Two landing legs of a drone, one on each side, meet the body at a short crosswise beam. There is one beam at the front and one at the rear, so 80 are needed a year.

Datum: the beam's middle, x along it.

- It fits between two upright side plates whose inner faces are at x ±72. Each plate has two 4.5 mm holes, 12 mm apart horizontally and level with the beam's centreline.
- The legs are flat bars, 25 wide and 4 thick. They lie against the underside, with 4.5 mm holes at x ±46 and ±62.
- The body's shell hangs from the same underside by M3 screws at x ±32.
- In a hard landing each leg brings an estimated 175 N upward and 16 N m of bending, on both sides at once.
- Room: 25 mm fore and aft, 20 mm high.
- Keep it light. Damp air, 0 to 40 °C.

Both legs bend the beam the same way, so up to 16 N m runs through its middle. A plain bar does this well, and flat stock only needs sawing and drilling. I take 6061-T6 bar, 20 × 10 mm, cut to 144 mm and anodised.

Three 8 mm holes, 17 mm apart, lighten the middle. The section left there is 12 × 10 mm, or 200 mm³, which gives 80 MPa. The alloy yields at about 240.

All threads are in the beam, so nobody has to hold a nut inside the body. The legs' M4 threads go right through the 10 mm. Each end has two M4 threads, 9 mm deep, at 6 mm either side of the centreline. They run past the outer leg holes with 2 mm of metal between. The shell gets two M3 threads.

All holes are drilled in one jig. The beam is symmetrical, so it cannot be fitted the wrong way round.

CAD program (build123d, mm):

```python
"""Leg beam."""

from build123d import *

SIDES = (1, -1)
LEG_BOLTS_X = (46, 62)
FRAME_X = 72
BEAM_W, BEAM_H, BEAM_END_BOLTS, BEAM_END_THREAD, BEAM_SHELL_X, BEAM_HOLE, BEAM_HOLE_PITCH = 20, 10, 12, 9, 32, 8, 17


def aim(at, way):
    """The place at a point whose z axis points along way."""
    return Plane(at, z_dir=way).location


def outline(points, radius=0):
    """A polygon's face, looking up, with rounded corners."""
    turn = sum(a[0] * b[1] - a[1] * b[0] for a, b in zip(points, points[1:] + points[:1]))
    face = Face(Wire.make_polygon(points if turn > 0 else points[::-1]))
    return face.fillet_2d(radius, face.vertices()) if radius else face


def turned(profile):
    """A round piece from its half section (radius, height)."""
    with BuildPart() as piece:
        with BuildSketch(Plane.XZ):
            add(outline(profile))
        revolve(axis=Axis.Z)
    return piece.part


def tapped(d, core, depth, at, way):
    """A blind tapped hole with its drilled lead and point."""
    end = depth + d * 0.75
    return aim(at, way) * turned([(0, 0), (d / 2, 0), (d / 2, depth), (core / 2, depth), (core / 2, end), (0, end + 0.3 * core)])


ends = [tapped(4, 3.3, BEAM_END_THREAD, (s * FRAME_X, t * BEAM_END_BOLTS / 2, 0), (-s, 0, 0)) for s in SIDES for t in SIDES]
with BuildPart() as beam:
    with BuildSketch():
        Rectangle(2 * FRAME_X, BEAM_W)
        with GridLocations(BEAM_HOLE_PITCH, 0, 3, 1):
            Circle(BEAM_HOLE / 2, mode=Mode.SUBTRACT)
        with Locations(*[(s * x, 0) for s in SIDES for x in LEG_BOLTS_X]):
            Circle(2, mode=Mode.SUBTRACT)
        with GridLocations(2 * BEAM_SHELL_X, 0, 2, 1):
            Circle(1.5, mode=Mode.SUBTRACT)
    extrude(amount=BEAM_H / 2, both=True)
    add(ends, mode=Mode.SUBTRACT)

result = beam.part
```
